This part closes the front end of a measuring machine's guide and holds the drive belt's return pulley. Datum: guide centre and table top; x right, z up, in mm.

1. It sits on the granite's end face, M8 threads at x −150, −80 and 60, z −160. A groove 110 deep opens behind it from x −174 to the guide.
2. Both belt runs pass through at x −150, z −50, within 48 × 20.
3. The pulley block stands in front, with M6 threads at x −167 and −133, z −84. It must move outward to tighten the belt, which pulls it back with up to 600 N.
4. Two guide rails end here, M5 threads at x ±184, z 21.
5. A bellows frame is taped behind, x ±172, z 13 to 37.5.
6. A cover over the front, 388 wide inside from z −215 to 42, needs two M5 fixings at x ±80, z −125.
7. 150 a year.

Everything here meets one plane, so a flat plate does the job: 382 × 250 mm, which fits inside the cover and backs the whole bellows frame.

The belt load sets the thickness. The 600 N pulls 60 mm above the groove floor, a moment of 36 N·m. Counting only a 100 mm wide strip as a cantilever, a 10 mm plate sees 6 × 36,000 / (100 × 10²) = 22 MPa. That is low for 6061-T6, and 10 mm also gives the M5 and M6 threads enough length.

Both belt runs pass through one 52 × 24 mm window. Below it, two clearance holes take the block's M6 screws, and two tapped M6 holes at x −150 take jack screws. These push the block outward to tension the belt, then the other two screws lock it.

The rails and the granite get clearance holes, and the cover's fixings are tapped. The outline and window are laser-cut, the edges chamfered, and the holes drilled and tapped in a jig.

CAD program (build123d, mm):

```python
"""Front plate."""

from build123d import *

CLEAR = {3: 3.4, 4: 4.5, 5: 5.5, 6: 6.6, 8: 9}
PLATE = 10
BLOCK_T = 30
RETURN_HALF, RETURN_GAP, RETURN_SCREW, RETURN_JACK = 25, 3, 17, 9
AXIS_BELT_Z = 19
RAIL_PORT = (184, 21)
GUIDE_PLATE_HALF, GUIDE_PLATE_Z = 191, (-211, 39)
TABLE_SCREWS = [(-150, -160), (-80, -160), (60, -160)]
CAP_SLOT_Z = -125
CAP_SCREW_X = 80
Y_BELT_X = -150
Y_BELT_Z = -50
DOWN = (Align.CENTER, Align.CENTER, Align.MAX)
CUT = Mode.SUBTRACT
WAYS = {"+X": (1, 0, 0), "-X": (-1, 0, 0), "+Y": (0, 1, 0), "-Y": (0, -1, 0), "+Z": (0, 0, 1), "-Z": (0, 0, -1)}
ABOUT_TURN = Rot(0, 0, 180)


def both(half, middle=0):
    return middle - half, middle + half


def grid(firsts, seconds):
    return [(a, b) for a in firsts for b in seconds]


def frame(origin, z, x):
    """A place by its origin and the ways of its z and x."""
    return Plane(origin=origin, z_dir=WAYS.get(z, z), x_dir=WAYS.get(x, x)).location


def on(way, level, points):
    """Places on the face that looks along `way`; each point gives the other two coordinates."""
    k = "XYZ".index(way[1])
    return [frame((*p[:k], level, *p[k:]), way, "+X" if k else "+Y") for p in points]


def at(base, spots, lift=0):
    """Places given from `base`, lifted along their own z."""
    return [base * spot * Pos(0, 0, lift) for spot in spots]


class Outline(BaseSketchObject):
    """A polygon; a third number rounds that corner, and `radius` rounds the others."""

    def __init__(self, points, radius=0, mode=Mode.ADD):
        if sum(a[0] * b[1] - a[1] * b[0] for a, b in zip(points, points[1:] + points[:1])) < 0:
            points = points[::-1]
        face = Face(Wire.make_polygon([p[:2] for p in points]))
        for p in points:
            r = p[2] if len(p) == 3 else radius
            if r:
                face = face.fillet_2d(r, [face.vertices().sort_by_distance((*p[:2], 0))[0]])
        super().__init__(face, mode=mode)


class Window(Outline):
    """A rectangle between two pairs of coordinates."""

    def __init__(self, xs, ys, radius=0, mode=Mode.ADD):
        super().__init__([(xs[0], ys[0]), (xs[1], ys[0]), (xs[1], ys[1]), (xs[0], ys[1])], radius, mode)


def across(y=0):
    """The x-z plane at y; a sketch on it is extruded toward -y."""
    return Plane.XZ.offset(-y)


def drill(d, depth, spots):
    with Locations(*spots):
        Cylinder(d / 2, depth, align=DOWN, mode=CUT)


Y_RETURN = Pos(Y_BELT_X, -PLATE - RETURN_GAP - RETURN_HALF, Y_BELT_Z - AXIS_BELT_Z) * ABOUT_TURN
RETURN_EDGE = on("-Y", -RETURN_HALF, grid(both(RETURN_SCREW), [-BLOCK_T / 2]))
RETURN_JACKS = on("-Y", -RETURN_HALF, grid([0], both(RETURN_JACK, -BLOCK_T / 2)))
RAIL_ENDS = grid(both(RAIL_PORT[0]), [RAIL_PORT[1]])
CAP_POSTS = grid(both(CAP_SCREW_X), [CAP_SLOT_Z])


def belt_window(middle):
    """The slot in a plate through which both runs of an axis belt pass."""
    with Locations(middle):
        RectangleRounded(52, 24, 5, mode=CUT)


with BuildPart() as plate:
    with BuildSketch(across(0)):
        Window(both(GUIDE_PLATE_HALF), GUIDE_PLATE_Z, 8)
        belt_window((Y_BELT_X, Y_BELT_Z))
    extrude(amount=PLATE)
    drill(CLEAR[8], PLATE, on("-Y", -PLATE, TABLE_SCREWS))
    drill(CLEAR[5], PLATE, on("-Y", -PLATE, RAIL_ENDS))
    drill(5, PLATE, on("-Y", -PLATE, CAP_POSTS))
    drill(CLEAR[6], PLATE, at(Y_RETURN, RETURN_EDGE, RETURN_GAP + PLATE))
    drill(6, PLATE, at(Y_RETURN, RETURN_JACKS, RETURN_GAP + PLATE))

result = plate.part
```
